- Closes one end of a dry electronics tube at 100 m depth (1.0 MPa) and brings the wiring through. 3,000 a year.
- Datum: the tube's end face, z outward.
- Tube: bore 85 mm, outside 96 mm, six M3 threads at radius 45.25 mm.
- Six sockets with M16 x 1 bodies 10 mm long, and two M8 x 1 glands, are wanted on the outer face, evenly at radius 30 mm. Socket hexagons are 18 mm.
- Their wires go inward past the circuit board, through notches in its edge in line with the ports. The notches are 5.5 mm wide and reach in to radius 35 mm.
- A circuit board 80 mm across lies at z -12.5 on four M3 studs at radius 36 mm. Plug pins stick out under its middle, within radius 15 mm. Motor drivers between radius 15.5 and 25.5 mm must shed heat into the water.
- The hull holds the assembly by one radial M4 screw at z 4.
- Seawater; opened for repair.

Heat and pressure both ask for metal. I turn the cap from 6061-T6 bar, drill it in a jig and anodise it.

A 12 mm spigot carries two grooves for 2 mm O-rings. The gap from groove to bore is 42.5 - 40.9 = 1.6 mm, a squeeze of 20%. Water pushes the cap onto the tube with π x 42.5² x 1.0 = 5.7 kN, which the 8 mm flange passes on.

Eight ports at radius 30 mm stand 23 mm apart, so 7 mm of metal stays between the M16 threads. Their edge at radius 38 mm keeps 2.9 mm from the groove floor.

Inside, most of the cap stays thick, with a face that takes the drivers' thermal pad. The middle is hollowed for the plug pins. Its floor is 6 mm over a radius of 15 mm: 1.24 x (15/6)² = 8 MPa by itself, but it also bends with the whole cap. Even a plain 6 mm disc across the tube's bore would see no more than 1.24 x (42.5/6)² = 62 MPa, and 6061-T6 yields at about 240 MPa. Wells of 12 mm at radius 32 mm meet the socket threads and lead the wires up to the board's notches, which they overlap by 3 mm.

The model, in build123d:

```python
"""Rear cap."""

import math
from build123d import *

CLEAR_3 = 3.4
SEAL_R = 42.5
CAP_R = 48
CAP_FLANGE, CAP_SPIGOT, CAP_SCREW_R, GROOVE_R, CAP_GROOVES, GROOVE_W = 8, 12, 45.25, 40.9, (-9.4, -4.7), 2.7  # O-rings of 2, squeezed 20%
GLAND_R = 30
STACK_R = 36
GLAND_THREAD = 8
POWER_THREAD = (16, 10)
WELL_R = 32
WELL_D = 12
SPIGOT_R = SEAL_R - 0.07
CAP_OUTSIDE = [(SPIGOT_R - 0.5, -CAP_SPIGOT), (SPIGOT_R, 1 - CAP_SPIGOT),
               *[p for z in CAP_GROOVES for p in ((SPIGOT_R, z), (GROOVE_R, z), (GROOVE_R, z + GROOVE_W), (SPIGOT_R, z + GROOVE_W))],
               (SPIGOT_R, 0), (CAP_R, 0), (CAP_R, CAP_FLANGE - 0.3), (CAP_R - 0.3, CAP_FLANGE)]
LEAD_ROOM, PIN_WELL_R, PIN_WELL_Z = 2.2, 15, 2  # a thermal pad of 2.5 lies under the drivers; the pins of the board's plugs stand in the hollow in the middle
INSULATOR, LAND_R = 0.5, 33  # the film between the drive board and the cap's land
PAD_FLOOR = LEAD_ROOM - INSULATOR - CAP_SPIGOT
REAR_CAP = [(0, PIN_WELL_Z), (PIN_WELL_R, PIN_WELL_Z), (PIN_WELL_R, PAD_FLOOR), (LAND_R, PAD_FLOOR), (LAND_R, -CAP_SPIGOT), *CAP_OUTSIDE, (0, CAP_FLANGE)]


def sin(a):
    return math.sin(math.radians(a))


def cos(a):
    return math.cos(math.radians(a))


def tan(a):
    return math.tan(math.radians(a))


def ring(r, count, start=0):
    return [(r * cos(start + 360 * k / count), r * sin(start + 360 * k / count)) for k in range(count)]


def outline(points, plane=Plane.XY):
    """A closed sketch through points; a third number is the radius of the arc that ends there (positive: clockwise)."""
    with BuildSketch(plane, mode=Mode.PRIVATE) as sketch:
        with BuildLine():
            for a, b in zip(points, [*points[1:], points[0]]):
                RadiusArc(a[:2], b[:2], b[2]) if len(b) > 2 else Line(a[:2], b)
        make_face()
    return sketch.sketch


def turned(profile):
    """A profile of (radius, z), revolved about Z."""
    with BuildPart(mode=Mode.PRIVATE) as body:
        revolve(outline(profile, Plane.XZ), Axis.Z)
    return body.part


UP, DOWN = (0, 0, 1), (0, 0, -1)
PITCH = {2: 0.4, 3: 0.5, 4: 0.7, 5: 0.8, 6: 1, 8: 1, 16: 1}


def drilled(at, along, d, depth):
    return {"at": list(at), "along": list(along), "d": d, "depth": depth}


def tapped(at, along, size, depth):
    return {**drilled(at, along, size - PITCH[size], depth + 3 * PITCH[size]), "tap": size, "tap_depth": depth, "pitch": PITCH[size]}


def bores(holes):
    """What drill and tap take out; threads are drawn at the major diameter."""
    out = []
    for hole in holes:
        r, depth = hole["d"] / 2, hole["depth"]
        mouth = [(hole["tap"] / 2, 0), (hole["tap"] / 2, hole["tap_depth"]), (r, hole["tap_depth"])] if "tap" in hole else [(r, 0)]
        out.append(Plane(hole["at"], z_dir=hole["along"]).location * turned([(0, 0), *mouth, (r, depth), (0, depth + r / tan(59))]))
    return out


GLAND_ANGLES, GLAND_OF = [22.5 + 45 * k for k in range(8)], {1: 0, 3: 1, 4: 2, 2: 3, 6: 4, "tether": 5, "gripper": 6, 5: 7}
CAP_SCREWS, GLANDS, STACK_POSTS = ring(CAP_SCREW_R, 6), ring(GLAND_R, 8, GLAND_ANGLES[0]), ring(STACK_R, 4)
WELLS, POWER_PORTS = ring(WELL_R, 8, GLAND_ANGLES[0]), [GLANDS[GLAND_OF[n]] for n in range(1, 7)]
CAP_HOLES = [drilled((*at, CAP_FLANGE), DOWN, CLEAR_3, CAP_FLANGE + 0.2) for at in CAP_SCREWS]
REAR_CAP_HOLES = [*CAP_HOLES, *[drilled((*at, -CAP_SPIGOT), UP, WELL_D, 6) for at in WELLS],
                  *[tapped((*at, CAP_FLANGE), DOWN, *((POWER_THREAD[0], POWER_THREAD[1] + 1.5) if at in POWER_PORTS else (8, GLAND_THREAD + 2.5))) for at in GLANDS],
                  *[tapped((*at, -CAP_SPIGOT), UP, 3, 7) for at in STACK_POSTS], tapped((0, -CAP_R, CAP_FLANGE / 2), (0, 1, 0), 4, 9)]
profile = REAR_CAP
holes = REAR_CAP_HOLES

with BuildPart() as piece:
    revolve(outline(profile, Plane.XZ), Axis.Z)
    add(bores(holes), mode=Mode.SUBTRACT)

result = piece.part
```
